A lever on the robot's deck gives way when a cutting arm snags. It turns on a fixed upright post, which is the part wanted here; 40 a year.

Heights are above the deck's top face.
- Deck: 8 mm of steel plate in all, with a reamed 16 mm hole.
- Lever: 12 mm bushes; their outer flange faces lie at 1.5 and 53.5 mm.
- On top of it go a 1 mm shim and a disc spring that must be held at 1.3 mm height, under a 24 mm washer with an 8.4 mm hole. This sets the lever's friction, so it mustn't depend on how hard anyone tightens a screw.
- At the end of the swing, 480 N at 38.5 mm and 395 N at 42 mm push the same way.
- The post stands free at its top, in pesticide spray.

Bending decides the steel. At the lower flange's outer face the two forces give 480 × 37 + 395 × 40.5 = 33.8 N m. The 11.97 mm journal then carries 200 MPa. Stainless 304 yields at about that level, so I turn the post from quenched and tempered 420, which yields at 500 and still resists the spray once passivated.

A 16.03 mm spigot, 9 mm long, is pressed through the deck. A 24 mm collar, 1.5 mm high, seats on the deck and carries the lower bush flange.

The top is at 55.8 mm: 53.5 for the lever, 1 for the shim and 1.3 for the disc spring. The washer bottoms on the post's end, so the spring always has its set height however tight the screw is. That screw is an M8, in a thread 14 mm deep.

The part in build123d (millimetres):

```python
"""Rocker post."""

from collections import namedtuple
from math import radians, sin, tan
from build123d import *

DECK_Z = 220
DECK_T = 2
KEEL_T = 6
ROCKER_Z = 222.5
ROCKER_H = 50
POST_D, POST_COLLAR, POST_SPIGOT = 12, 24, 16
DRAG_FITTED = 1.3
DRAG_SHIM = (12.1, 18, 1)
PITCH = {3: 0.5, 4: 0.7, 5: 0.8, 6: 1, 8: 1.25, 12: 1.5}
BUSH_FLANGE = 1
PRESS = 0.03
DOWN = (0, 0, -1)


def outline(corners):
    """A closed outline through (x, y) or (x, y, size): a size above 0 rounds the corner, one below 0 chamfers it."""
    points, runs = [Vector(*c[:2]) for c in corners], []
    for k, corner in enumerate(corners):
        here, size = points[k], corner[2] if len(corner) > 2 else 0
        back, on = (points[k - 1] - here).normalized(), (points[(k + 1) % len(points)] - here).normalized()
        half = radians(back.get_angle(on)) / 2
        reach = size / tan(half) if size > 0 else -size
        crown = here + (back + on).normalized() * (size / sin(half) - size) if size > 0 else None
        runs.append((here + back * reach, crown, here + on * reach))
    edges = []
    for (start, crown, end), following in zip(runs, runs[1:] + runs[:1]):
        if (end - start).length > 1e-6:
            edges.append(Edge.make_line(start, end) if crown is None else Edge.make_three_point_arc(start, crown, end))
        if (following[0] - end).length > 1e-6:
            edges.append(Edge.make_line(end, following[0]))
    face = Face(Wire(edges))
    return face if face.normal_at().Z > 0 else -face


def half_section(corners):
    """The section of a turned piece, from (radius, z) corners."""
    return Plane.XZ * outline(corners)


Drilling = namedtuple("Drilling", "at along d depth kind blind sink spare", defaults=("plain", False, 0, 3))  # kind: plain, tap or ream; spare: pitches drilled past a blind thread


def core_depth(hole):
    """How deep the full diameter of the drill goes."""
    return hole.depth + (0 if not hole.blind else hole.spare * PITCH[hole.d] if hole.kind == "tap" else 1)


def drill(holes):
    """Cuts drilled, tapped, reamed and countersunk holes into the part being built."""
    cutters = []
    for hole in holes:
        r, deep = hole.d / 2, core_depth(hole)
        core = r - PITCH[hole.d] / 2 if hole.kind == "tap" else r - 0.1 if deep > hole.depth else r
        mouth = [(hole.sink / 2, -1), (hole.sink / 2, 0), (r, hole.sink / 2 - r)] if hole.sink else [(r, -1)]
        floor = [(core, hole.depth), (core, deep)] if deep > hole.depth else []
        tip = (0, deep + core * tan(radians(31)) if hole.blind else deep)
        shape = Solid.revolve(half_section([(0, -1), *mouth, (r, hole.depth), *floor, tip]), 360, Axis.Z)
        cutters.append(Plane(hole.at, z_dir=hole.along) * shape)
    add(cutters, mode=Mode.SUBTRACT)


DRAG_Z = ROCKER_Z + ROCKER_H + BUSH_FLANGE
POST_TOP = DRAG_Z + DRAG_SHIM[2] + DRAG_FITTED - DECK_Z  # the washer seats on it, and so sets the disc spring
POST_HOLE = [Drilling((0, 0, POST_TOP), DOWN, 8, 14, "tap", True)]

spigot, journal, foot, seat = (POST_SPIGOT + PRESS) / 2, POST_D / 2 - 0.015, -DECK_T - KEEL_T - 1, ROCKER_Z - BUSH_FLANGE - DECK_Z
with BuildPart() as part:
    revolve(half_section([(0, foot), (spigot, foot, -0.5), (spigot, 0), (POST_COLLAR / 2, 0), (POST_COLLAR / 2, seat), (journal, seat), (journal, POST_TOP, -0.5), (0, POST_TOP)]), Axis.Z)
    drill(POST_HOLE)

result = part.part
```
